A large round pause button sits in the end of a robot arm, over a circuit board. One part must keep dust and splashes off the board and also push the button back up.

Heights are from the board's face:

- A fixed cover lies 4.6 mm above the board, with a 50.5 mm hole for the button.
- The button's flange is 52 mm across and rests under that cover.
- A rib under the flange, 46 to 48 mm across, ends at 2.6 mm when the button is up.
- The button travels 0.35 mm: 0.1 mm of play, then 0.25 mm with a small switch on the board. A press should take about 5 N, the switch's click included.
- Three screw bosses reach in to 28.2 mm from the axis.
- The seal has to work for years without adjustment, at 800 pieces a year.

One soft piece can do both jobs: a wall that seals between board and cover, and a lip that acts as the spring. Silicone keeps its spring for years, and compression moulding suits a plain ring at this volume.

The wall is 1.5 mm thick and 5.1 mm high in a room of 4.6 mm, so closing the cover squeezes it by 0.5 mm. Its 52.8 mm bore leaves 0.4 mm round the button's flange. Its outside, 55.8 mm, stays just inside the screw bosses.

The lip is 0.8 mm thick and reaches in to 45 mm, past the rib. As moulded its top is at 2.9 mm, so the rib bends it by 0.3 mm at rest. That preload holds the button up and keeps the joint closed. At rest about 1.8 mm is free below the lip, far more than the travel. The 5 N must be tried on first mouldings.

The part in OpenSCAD (millimetres):

```openscad
/* Button seal. Drawn as moulded, at its place in the arm: the board's face is at Z = 70.8 (LAMP_RING), and Z runs toward the cover.
Its wall is squeezed between board and cover; its lip seals the button, which is to click at about 5 N. */

$fn = 192;
eps = 0.01;

cap_wall = 1.6;
LAMP_RING = 70.8;
LAMP_TOP = 77;
LAMP_CEILING = LAMP_TOP - cap_wall;
BUTTON_FLANGE_D = 52;
BUTTON_RIB_D = 48;
BUTTON_RIB = LAMP_CEILING - 2;
BUTTON_SEAL_WALL = 1.5;
BUTTON_SEAL_SQUEEZE = 0.5;
BUTTON_LIP_T = 0.8;
BUTTON_LIP_BEND = 0.3;

module round_bar(diameter, start, end) {
    translate([0, 0, start])
        cylinder(d = diameter, h = end - start);
}

module plain_ring(outer, inner, start, end) {
    difference() {
        round_bar(outer, start, end);
        round_bar(inner, start - eps, end + eps);
    }
}

bore = BUTTON_FLANGE_D + 0.8;
lip = BUTTON_RIB + BUTTON_LIP_BEND;

union() {
    plain_ring(bore + 2 * BUTTON_SEAL_WALL, bore, LAMP_RING - BUTTON_SEAL_SQUEEZE / 2, LAMP_CEILING + BUTTON_SEAL_SQUEEZE / 2);
    // the lip is rooted in the middle of the wall
    plain_ring(bore + BUTTON_SEAL_WALL, BUTTON_RIB_D - 3, lip - BUTTON_LIP_T, lip);
}
```
